Two rails, 104 mm apart between centres, carry the cargo and battery floors of a 35 kg drone 20 mm above its flat belly. Measured forward from the firewall, the 4 mm frames that cross them stand at 172, 442 and 724 mm, with a 3 mm beam against the last one's front face; the frames drop in from above. The floors' 3 mm screws come at 192, 594, 704, 754 and 832 mm, and two 20 × 1.5 mm battery straps pass under the floor at 884 and 974 mm. The belly stays flat for 994 mm. Each rail takes 113 N of cargo in a 3.8 g pull-up, and in a hard landing 375 N upward at 764 mm. The yearly need is 200, and damp must be expected.

Straight-grained ash is strong in bending, glues well and holds wood screws, and a straight rail needs only sawing, notching and drilling. I varnish it against damp.

The floor's height fixes 20 mm, and I make the rail 12 mm wide. If all 113 N of cargo stood midway between frames 282 mm apart, it would make 8 N m. With the 2 mm pilot hole taken out, that is about 12 MPa, well within ash.

Rails and frames are halved where they cross, so the rail's notches are 10 mm deep and open upward. The landing load acts 35 mm ahead of the beam and bends the rail upward. The notch there is 7.2 mm wide, for frame and beam together. The load closes it on the glued frame instead of opening it, but plywood pressed through its thickness is far softer than ash along the grain, so I count only the 10 mm of rail under the notch. There 13.1 N m makes 66 MPa. Clear spruce breaks at about 70 MPa and would leave no margin in a hard landing. Ash breaks at about 100 MPa, 1.5 times the stress, and for that I accept some 60 g more a rail.

Shallow notches, 22 × 2 mm, let the straps pass under the floor. The rail is 992 mm long and stops just before the belly starts to curve.

CAD program (CadQuery, mm):

```python
"""Floor rail, of straight-grained ash.

y runs aft, with the firewall's front face at y = 464; z runs up from the middle of the rail's height.
"""

import cadquery as cq

BOND = 0.1
POD_END = 470
PLY = 4
THICK_PLY = 6
PILOT = 2  # for 3 mm screws in wood
BAY_FRAME_Y = -260
SPAR_FRAME_Y = 22
REAR_FRAME_Y = 292
BEAM_T = 3
RAIL_SECTION = (12, 20)
RAIL_SPAN = (-528, POD_END - THICK_PLY)
RAIL_NOTCH = RAIL_SECTION[1] / 2  # rails and frames are halved where they cross
BATTERY_TRAY_SCREWS, CARGO_FLOOR_SCREWS = (-368, -290), (-240, -130, 272)  # along the rails
STRAP_NOTCH = (22, 2)
BATTERY_STRAPS = (-510, -420)

RAIL_NOTCHES = (BAY_FRAME_Y - BEAM_T, BAY_FRAME_Y, SPAR_FRAME_Y, REAR_FRAME_Y)

top = cq.Workplane("XY", origin=(0, 0, RAIL_SECTION[1] / 2))
notches = (
    cq.Workplane("XY")
    .pushPoints([(0, y) for y in RAIL_NOTCHES])
    .box(RAIL_SECTION[0], PLY + 2 * BOND, RAIL_NOTCH, centered=(True, True, False))
)

rail = (
    cq.Workplane("XZ", origin=(0, RAIL_SPAN[1], 0))
    .rect(*RAIL_SECTION)
    .extrude(RAIL_SPAN[1] - RAIL_SPAN[0])
    .copyWorkplane(top)
    .pushPoints([(0, y) for y in BATTERY_TRAY_SCREWS + CARGO_FLOOR_SCREWS])
    .hole(PILOT)
    .cut(notches)
    .copyWorkplane(top)
    .pushPoints([(0, y) for y in BATTERY_STRAPS])
    .rect(RAIL_SECTION[0], STRAP_NOTCH[0])
    .cutBlind(-STRAP_NOTCH[1])
)

result = rail
```
